- Keeps the heat of a vacuum pump's 6 kW boiler from the nickel wires, rated for 450 °C, and the PTFE cable that run underneath.
- Datum: the pump's axis, 0° toward the side outlet, and the underside of the steel clamp plate above.
- Nine M10 nuts on Ø20 washers stand under that plate and reach 10.4 mm down: at 155 mm radius (30°, then every 60°) and 75 mm (60°, 180°, 300°).
- Washers of Ø30 lie under seven of these nuts, all but those at 90° and 210°, and can carry the part.
- Heater ends, Ø9, pass at 175 mm (9°, 129°, 249°) and 55 mm (30°, 150°, 270°). A Ø36 shield stands in the centre.
- It goes in from below, past studs that reach inward to 195 mm radius, and must come out for each heater change.
- The heaters above may reach 550 °C. It bears only its own weight.
- 200 a year.

The space is already there: the clamp nuts and their washers stand 10.4 mm deep. A 10 mm board fills it and rests on the wide washers below. It is not squeezed, so the nuts keep their full pull on the heaters. A board of more than 10.4 mm would be pinched between washers and clamp plate.

Board of alkaline earth silicate wool stands the heaters' 550 °C, does not burn, and is stiff enough to lift out whole. With about 0.1 W/mK and 200 K across it, it passes 0.1 × 0.11 × 200 / 0.010 = 220 W, a small part of the 6 kW.

The order must name this wool, because "ceramic fibre board" alone could bring the common aluminosilicate kind. That is classed in the EU as a carcinogen when breathed in, and the board sheds dust when it is cut and at each heater change. Alkaline earth silicate wool is not so classed. Whoever handles it still wears a dust mask.

It is laser-cut as a Ø386 disc, which passes the studs in the skirt by 2 mm. The nine holes are 22 mm, so they clear the Ø20 washers by 1 mm, and the Ø30 washers still carry 4 mm of board all round. Heater ends have 14 mm holes, and the central shield 44 mm.

CAD program (build123d, mm):

```python
"""Insulation, of alkaline earth silicate wool board: z = 0 is its underside, 10.4 mm below that of the clamp plate, and z points up."""

from math import cos, radians, sin
from build123d import *

HEATER_RS = (175, 135, 95, 55)
HEATER_ENDS = [(HEATER_RS[0], 9), (HEATER_RS[-1], 30)]
STUDS = [(155, 30), (155, 90), (75, 60)]
CLAMP_D = 386
INSULATION_T = 10
NUT_HOLE = 22
END_HOLE = 14
SWITCH_HOLE = 44
THIRDS = (0, 120, 240)


def polar(r, angle):
    return r * cos(radians(angle)), r * sin(radians(angle))


STUD_PLACES = [polar(r, a + third) for r, a in STUDS for third in THIRDS]
END_PLACES = [polar(r, a + third) for third in THIRDS for r, a in HEATER_ENDS]


def heater_holes(stud_hole):
    with BuildSketch() as holes:
        for places, d in ((STUD_PLACES, stud_hole), (END_PLACES, END_HOLE), ([(0, 0)], SWITCH_HOLE)):
            with Locations(*places):
                Circle(d / 2)
    return holes.sketch


thickness = INSULATION_T
stud_hole = NUT_HOLE

with BuildPart() as part:
    with BuildSketch():
        Circle(CLAMP_D / 2)
        add(heater_holes(stud_hole), mode=Mode.SUBTRACT)
    extrude(amount=thickness)

result = part.part
```
